If the end switch fails, our loading carriage runs against rubber buffers at the end of its rails. Each buffer is 80 mm in diameter and would otherwise meet only the edge of a bogie plate, 20 mm thick, which would cut into it. Give that edge a face to strike with.

The buffer's axis lies 13 mm to one side of the plate's middle and 60 mm below its top edge. The plate is 239 mm high, but its top corners are cut off by 15 mm, so its end is 224 mm high and stops 45 mm above the axis. A stalled drive presses each buffer with up to 30 kN. Both bogie plates need one at either end, which makes 24 a year. It will hardly ever be struck.

The face should cover the whole buffer, so it is a square of 80 mm, centred on the buffer's axis, with corners rounded to 6 mm.

Because the axis is off to one side, the face overhangs the bogie plate by 43 mm there. With 30 kN spread over the buffer the pressure is 6 MPa, and the overhang bends at 3 x 6 x 43² / 20² = 83 MPa in 20 mm of steel. That is comfortable in S355, and the thickness matches the plate behind.

It has no holes, since it is welded to the plate's end. Laser cutting gives the finished outline in one step, and it is painted with the carriage.

The part in OpenSCAD (millimetres):

```openscad
// Bumper.

$fn = 96;

BUFFER_D = 80;
PAD_T = 20;
CORNER_R = 6;

module pad_outline() {
    offset(r = CORNER_R)
        square(BUFFER_D - 2 * CORNER_R, center = true);
}

linear_extrude(height = PAD_T)
    pad_outline();
```
